Fix the outer end of a hairspring in a vacuum gauge's movement, as the last step of its assembly, with pliers and without heat or a kink in the strip. The spring's straight leg, bronze 0.05 mm thick and 0.8 mm wide, runs through a 1.2 mm cross hole in a 4 mm brass pillar, and is free for 5.5 mm between the pillar and the outermost coil. It pulls with only about 0.004 N, but must not creep through the hole in years of vibration from pumps; 30,000 gauges a year need one each.

A taper pin suits this, because it can be pushed in by hand at the end and holds by friction. The taper is 1:40, far below the angle at which brass slides back out.

The pin grows from 1.10 to 1.25 mm over 6 mm. Pushed in centrally, it measures 1.22 mm where it enters the 1.2 mm hole, and jams there. About 1 mm then stands out at each end, enough for pliers to push it in or back out.

A round pin would press the strip along one line and bend it. So one side is ground flat, 0.42 mm from the axis. The strip's edges touch the hole 0.45 mm from the axis, which leaves 0.03 mm for a 0.05 mm strip, and the flat clamps it across nearly its whole width.

The pin is cold-headed from brass wire with its taper and a 0.15 mm chamfer that finds the hole.

The part in OpenSCAD (millimetres):

```openscad
// Wedge. A taper pin, pushed in until its flat jams the hairspring's leg in the pillar.

$fn = 96;
eps = 0.01;

LEAD_IN = 0.15;
PILLAR_D = 4;
TAPER = 1 / 40;
HAIR_T = 0.05;
HAIR_W = 0.8;
WEDGE_D = 1.2;
WEDGE_L = 6;
WEDGE_TIGHT = 0.02;
WEDGE_TIP = WEDGE_D + WEDGE_TIGHT - TAPER * (WEDGE_L + PILLAR_D) / 2;
WEDGE_FLAT = sqrt(pow(WEDGE_D, 2) - pow(HAIR_W, 2)) / 2 - HAIR_T + WEDGE_TIGHT;

module pin() {
    translate([0, 0, -WEDGE_L / 2])
        rotate_extrude()
            polygon([
                [0, 0],
                [WEDGE_TIP / 2 - LEAD_IN, 0],
                [(WEDGE_TIP + TAPER * LEAD_IN) / 2, LEAD_IN],
                [(WEDGE_TIP + TAPER * WEDGE_L) / 2, WEDGE_L],
                [0, WEDGE_L]
            ]);
}

module wedge() {
    difference() {
        pin();
        translate([-WEDGE_D, WEDGE_FLAT, -WEDGE_L / 2 - eps])
            cube([2 * WEDGE_D, WEDGE_D, WEDGE_L + 2 * eps]);
    }
}

wedge();
```
